- First nozzle of an ejector cartridge: it turns compressed air into a supersonic jet that draws air along. Three cartridges per gripper, 900 a year.
- Supply is 4 to 6 bar. At 5 bar one nozzle may use 115 l/min of free air.
- Datum: the upstream face of the next nozzle, which this one is pressed into. That has a 7 mm reamed seat, 7.5 mm deep, and four 4 mm suction windows centred 5.3 mm in. Its 3.2 mm throat begins 9.8 mm in.
- Upstream of the datum there are 8.5 mm of room. The first 1.5 mm lie in the open suction pocket, the other 7 mm in a 9 mm bore, which must be sealed with an O-ring of 1.5 mm cord. The bore has a 0.7 mm long lead-in at its mouth, and its last 0.6 mm are only 8.8 mm wide. Air arrives through a 5.5 mm hole in its floor.

The throat sets the air used: 1.3 mm has 1.33 mm², and 1.33 × 12 × 6 = 96 l/min at 5 bar. Behind it a 24 degree cone opens to 2 mm, 2.4 times the throat's area, so that the jet expands to about 0.4 bar absolute from a supply of 5 bar.

A spigot of 7.03 mm presses into the 7 mm seat. It is 3 mm long and ends 0.3 mm before the suction windows. From there a slim nose, tapering from 4.4 to 3.2 mm, carries the jet on to 2.8 mm before the next throat and leaves room for the drawn air around it.

The body is 8.9 mm in the 9 mm bore, and a 0.7 mm chamfer keeps its upstream end clear of the bore's narrower last 0.6 mm. Its O-ring groove squeezes the 1.5 mm cord to 1.25 mm, and a 4 mm inlet leaves 1.25 mm of wall under the groove.

Free-cutting brass suits so small a throat. Outside, throat and exit cone are turned in one chucking, which keeps the jet on the axis; the inlet and its 60 degree funnel follow.

The model, in CadQuery:

```python
"""Drive nozzle. A Laval nozzle. Its exit has 2.4 times the throat's area, for a jet of Mach 2.4 at 0.4 bar absolute from a supply of 5 bar.
z = 0 is its upstream end, 8.5 mm before the brief's datum, and z runs with the air."""

import math
import cadquery as cq

GLAND = 1.25
GROOVE_W = 2
TRAIN_BORES = (9, 10.2, 11.2)  # stepped, so that each O-ring passes the wider lands free and meets only its own
NOZZLE_PLAY = 0.1
NOZZLE_PRESS = 0.03
NOZZLE_SPIGOT_L = 3
NOSE_L = 7
SKIRT_D = 7
FUNNEL_ANGLE = 60
DRIVE_L, DRIVE_RING_AT, DRIVE_NOSE, DRIVE_INLET, DRIVE_THROAT, DRIVE_EXIT = 8.5, 3.2, (4.4, 3.2), (4, 7.5), 1.3, (2, 24)  # inlet: diameter and depth; exit: diameter and cone angle


def point_of(d, angle=140):
    """Length of a drill's point."""
    return d / 2 / math.tan(math.radians(angle / 2))


def groove(bore, middle, radius, gland=GLAND):
    """Corners of an O-ring groove in a shaft of that radius, which runs in that bore."""
    return [(radius, middle - GROOVE_W / 2), (bore / 2 - gland, middle - GROOVE_W / 2), (bore / 2 - gland, middle + GROOVE_W / 2), (radius, middle + GROOVE_W / 2)]


def nozzle_outside(bore, length, ring_at, nose):
    """Half section of a nozzle's outside from its upstream end, with the spigot and nose that reach into the next one."""
    r, spigot, end = (bore - NOZZLE_PLAY) / 2, (SKIRT_D + NOZZLE_PRESS) / 2, length + NOZZLE_SPIGOT_L
    return [
        (r - 0.7, 0), (r, 0.7), *groove(bore, ring_at, r), (r, length - 0.2), (r - 0.2, length),
        (spigot, length), (spigot, end - 0.3), (spigot - 0.3, end), (nose[0] / 2, end), (nose[1] / 2, length + NOSE_L),
    ]


DRIVE_OUTSIDE = nozzle_outside(TRAIN_BORES[0], DRIVE_L, DRIVE_RING_AT, DRIVE_NOSE)


def nozzle_inside(tip, inlet, throat, mouth, angle):
    """Half section of a nozzle's bore from its mouth back to its inlet: the widening cone, the throat, the funnel and the inlet."""
    d, depth = inlet
    return [
        (mouth / 2, tip),
        (throat / 2, tip - point_of(mouth - throat, angle)),
        (throat / 2, depth + point_of(d - throat, FUNNEL_ANGLE)),
        (d / 2, depth),
        (d / 2, 0),
    ]


DRIVE_INSIDE = nozzle_inside(DRIVE_OUTSIDE[-1][1], DRIVE_INLET, DRIVE_THROAT, *DRIVE_EXIT)

result = (
    cq.Workplane("XZ")
    .polyline(DRIVE_OUTSIDE + DRIVE_INSIDE)
    .close()
    .revolve(360, (0, 0, 0), (0, 1, 0))
)
```
